- Stiffens the place where a 25 mm steel shaft passes through the thin side wall of a robot's hull. The shaft carries a track outside, and its bending would otherwise work the wall at the weld.
- Datum: the corner where the wall's inner face meets the floor's.
- Wall and floor: 2 mm weldable steel, with a weld seam along the corner.
- Shaft: square to the wall, level, its underside 20.5 mm above the floor, or up to 0.15 mm less by the play in its hole.
- Load: up to 2.1 kN, lifting the shaft away from the floor. It acts at the track's middle, 97 mm out from the wall's inner face.
- Room: 20 mm ahead of the shaft's axis, where a battery tray stands.
- It goes in after the shaft is welded.
- 400 a year, one at each end of the shaft.

Since the shaft is already in place, the gusset has to slide in beneath it: a flat, upright plate, 20 mm high, that stands on the floor against the wall, just short of the shaft, and is welded to all three. The shaft is then held to the floor as well as to the wall, so its slope no longer bends the 2 mm sheet at one ring of weld.

A gusset that filled the 20.5 mm gap exactly wouldn't go in where the shaft lies 0.15 mm low in its hole. At 20 mm it goes in under every shaft, and the welds bridge the 0.35 to 0.5 mm that this leaves.

It is 34 mm long and 5 mm thick. Its corners are cut by 3 mm to clear the seam, which leaves 28 mm along the floor: 2,100 / (28 x 5) = 15 MPa from the straight pull. The track also bends the shaft, by 2,100 x 97 = 204,000 N mm. The shaft can carry that across the hull alone, at 204,000 / 1,534 = 133 MPa, and the gusset takes only a share. With a section modulus of 5 x 28² / 6 = 653 mm³ it would yield at 235 x 653 = 153,000 N mm, three quarters of the whole, and the 2 mm floor flexes too easily to load it so far. So plain S235 will do. The thickness gives the welder an edge to run a bead along on both faces, and stays well clear of the battery tray.

All four corners are cut, though only the two at the wall meet a weld. The piece then fits whichever way round it is picked up. It is a simple laser blank.

The model, in OpenSCAD:

```openscad
// Front shaft gusset, drawn lying flat: x runs along the shaft, y is up in the hull.
//
// The origin is the middle of its foot, 17 mm from the corner of wall and floor.

$fn = 96;

THIN = 2;
PLATE = 5;
BELLY_Z = 128;
FLOOR_Z = BELLY_Z + THIN;
CROSS_SHAFTS = [[-166, 163], [62, 180]];  // the front and rear shafts' axes, as [y, z] in the hull
CROSS_D = 25;  // their diameter
GUSSET_L = 34;  // under each end of a cross shaft
GUSSET_CORNER = 3;
GUSSET_GAP = 0.5;  // below the shaft, which may lie 0.15 low in its hole; the welds bridge it
shaft = CROSS_SHAFTS[0];
gusset_h = shaft[1] - CROSS_D / 2 - FLOOR_Z - GUSSET_GAP;

module outline() {
    hull() {
        translate([-GUSSET_L / 2, GUSSET_CORNER])
            square([GUSSET_L, gusset_h - 2 * GUSSET_CORNER]);
        translate([-GUSSET_L / 2 + GUSSET_CORNER, 0])
            square([GUSSET_L - 2 * GUSSET_CORNER, gusset_h]);
    }
}

module gusset() {
    linear_extrude(PLATE)
        outline();
}

gusset();
```
